One side of a welding robot's forearm is open for its belt drive and needs a cover that keeps out spatter, dust and water. It comes off whenever the belt is checked.

Coordinates are x forward from the elbow and z up from the roll axis. The forearm's machined rim, 5 mm wide, follows these corners (x, z, radius): 205, 5, 12; 218, −86, 16; 313, −90, 400; 419, −82, 400; 690, −35, 44; 690, 59, 44; 430, 5, 200. M4 threads are at 215, −26; 313, −83.6; 419, −75.8; 513, −60; 606, −44; 684.4, 3; 606, 35.9; 513, 16.6; 419, −0.5; 313, −0.6.

A gasket on the rim sets to 0.8 mm. Shaft ends stand 20.5 mm out of the rim. The cover may stand out 26 mm at most, and screw heads mustn't catch on fixtures. It takes knocks. 3,000 a year.

A shell almost half a metre long, with ten screw seats and a curved outline, would take much cutting or welding. At 3,000 a year a die pays, so it is cast in A380 and painted.

The cover is 23 mm deep with a 2.5 mm wall. On the set gasket its inside is 0.8 + 20.5 = 21.3 mm above the rim, which clears the shaft ends by 0.8 mm. Its outside is at 23.8 mm, within the limit. The sides have 2° of draft, and the outer edge is rounded to 6 mm so that it slides off what it hits.

Each screw sits on a 4 mm lug at the bottom of a U-shaped notch, open to the side. The heads are sunk below the face, the screws stay short, and the die forms the notches without slides. The wall runs round each notch at 2.6 mm, which keeps the inside closed.

CAD program (FreeCAD, mm):

```python
"""Far cover. Its rim lies on z = 0 and z points out of the forearm; x is the brief's x, and y is the brief's z with its sign changed."""

import math
import FreeCAD as App
import Part
from FreeCAD import Vector


def flipped(points):
    """The same points, seen from the other side."""
    return [(u, -v, *rest) for u, v, *rest in points]


CLEARANCE = {3: 3.4, 4: 4.5, 5: 5.5, 6: 6.6, 8: 9, 10: 11, 12: 13.5}
DRAFT = 1
PRONG = [(205, 5, 12), (218, -86, 16), (313, -90, 400), (419, -82, 400), (690, -35, 44), (690, 59, 44), (430, 5, 200)]
PRONG_SPOTS = [(215, -26), (313, -83.6), (419, -75.8), (513, -60), (606, -44), (684.4, 3), (606, 35.9), (513, 16.6), (419, -0.5), (313, -0.6)]
COVER_WALL = 2.5
COVER_EDGE = 6
COVER_LUG = 4
COVER_NOTCH = 5.5
FAR_COVER_DEEP = 23


def outline(corners, grow=0, z=0):
    """A wire at height z through corners (u, v, radius), each rounded; grow moves its sides outward."""
    points = [Vector(c[0], c[1], z) for c in corners]
    if sum(a.cross(b).z for a, b in zip(points, points[1:] + points[:1])) < 0:
        return outline(corners[::-1], grow, z)
    arcs = []
    for k, (here, corner) in enumerate(zip(points, corners)):
        come = (here - points[k - 1]).normalize()
        go = (points[(k + 1) % len(points)] - here).normalize()
        turn = math.atan2(come.cross(go).z, come.dot(go))
        out = Vector((come + go).y, -(come + go).x, 0).normalize()
        here = here + out * (grow / math.cos(turn / 2))
        radius = max(corner[2] + grow * math.copysign(1, turn), 1)
        back = radius * math.tan(abs(turn) / 2)
        middle = here + (go - come).normalize() * (radius / math.cos(turn / 2) - radius)
        arcs.append((here - come * back, middle, here + go * back))
    edges = []
    for arc, following in zip(arcs, arcs[1:] + arcs[:1]):
        edges.append(Part.Arc(*arc).toShape())
        edges.append(Part.LineSegment(arc[2], following[0]).toShape())
    return Part.Wire(edges)


def pad(corners, high, draft, edge, grow=0):
    """An outline raised from z = 0, with draft, and with its top edge rounded."""
    shrink = high * math.tan(math.radians(draft))
    solid = Part.makeLoft([outline(corners, grow), outline(corners, grow - shrink, high)], True, True)
    return solid.makeFillet(edge, [e for e in solid.Edges if e.CenterOfMass.z > high - 0.01])


def rod(diameter, start, end, spot):
    return Part.makeCylinder(diameter / 2, end - start, Vector(*spot, start))


def notch(corners, spot, radius, start, end, draft):
    """A U-shaped notch round a screw, open toward the nearest side of the outline."""
    centre = Vector(*spot, 0)
    nearest = outline(corners).distToShape(Part.Vertex(centre))[1][0][0]
    away = (nearest - centre).normalize()
    across = Vector(-away.y, away.x, 0)
    slots = []
    for z, r in ((start, radius), (end, radius + (end - start) * math.tan(math.radians(draft)))):
        near = Vector(*spot, z)
        far = near + away * 20
        side = across * r
        slots.append(Part.Wire([
            Part.Arc(near + side, near - away * r, near - side).toShape(),
            Part.LineSegment(near - side, far - side).toShape(),
            Part.Arc(far - side, far + away * r, far + side).toShape(),
            Part.LineSegment(far + side, near + side).toShape(),
        ]))
    return Part.makeLoft(slots, True, True)


def cover_skin(corners, spots, deep, draft, edge):
    skin = pad(corners, deep, draft, edge)
    return skin.cut([notch(corners, spot, COVER_NOTCH, COVER_LUG, deep + 1, DRAFT) for spot in spots])


def cover_room(corners, spots, deep, draft, edge):
    room = pad(corners, deep - COVER_WALL, draft, edge - COVER_WALL, -COVER_WALL)
    room = room.cut([notch(corners, spot, COVER_NOTCH + COVER_WALL, -1, deep, DRAFT) for spot in spots])
    return [room] + [rod(CLEARANCE[4], 0, COVER_LUG, spot) for spot in spots]


FAR_COVER = (flipped(PRONG), flipped(PRONG_SPOTS), FAR_COVER_DEEP, 2 * DRAFT, COVER_EDGE)


def make_cover(sizes):
    return cover_skin(*sizes).cut(cover_room(*sizes))


result = make_cover(FAR_COVER)
Part.show(result)
```
